At the outer end of a litter scoop, this piece ties the two side arms together and forms a low rim that keeps litter on the sieve while water drains. Taking the lowest point of the sieve's underside as datum, the sieve is 1.5 mm thick and dished across the scoop to a 1,900 mm radius, and the scoop's sides, rims included, stand 910 mm apart outside and reach from 6 mm below the datum to 81 mm above it. A snagged branch can push with 820 N at mid-width, square to the sieve; the scoop dips into river water all day, and 25 pieces are needed a year.

The rim should stand equally high along the whole sieve, so its top edge is an arc about the same centre as the dish. It stands 23 mm above the sieve's surface, enough to check litter without holding a pool.

The lower edge is a concentric arc too, which makes a band 84.5 mm deep that ends level with the arms' lower corners. Most of that depth lies under the sieve, where it stiffens the scoop and gives a sieve support something to be welded to.

The snag bends the band in its own plane. Over 905 mm the moment is 820 × 905 / 4 = 186 N m, and 3 × 84.5² / 6 = 3,570 mm³ gives 52 MPa. So 3 mm S235 is ample. It is a flat laser-cut blank without folds, welded across the arms' ends and galvanised with the scoop.

The model, in build123d:

```python
"""Tip rib. The origin is at mid-width, 56.7 mm above the lowest point of the sieve's underside; y points up."""

import math
from build123d import *

def cos(degrees):
    return math.cos(math.radians(degrees))


SHEET = 3
SCOOP_Y = 455
TIP_BACK = -63
RIM_Z = 24
DISH_R, DISH_ANGLE, DISH_EDGE_Z = 1900, 13, -8  # the sieve's underside, and its slope and height at the screws that hold its side edges, 427 mm from the middle
DISH_CENTRE = DISH_EDGE_Z + DISH_R * cos(DISH_ANGLE)

with BuildPart() as rib:
    with BuildSketch():
        with Locations((0, DISH_CENTRE)):
            Circle(math.hypot(SCOOP_Y, DISH_CENTRE - TIP_BACK))
            Circle(math.hypot(SCOOP_Y, DISH_CENTRE - RIM_Z), mode=Mode.SUBTRACT)
        Rectangle(2 * SCOOP_Y, DISH_R, mode=Mode.INTERSECT)
    extrude(amount=SHEET)

result = rib.part
```
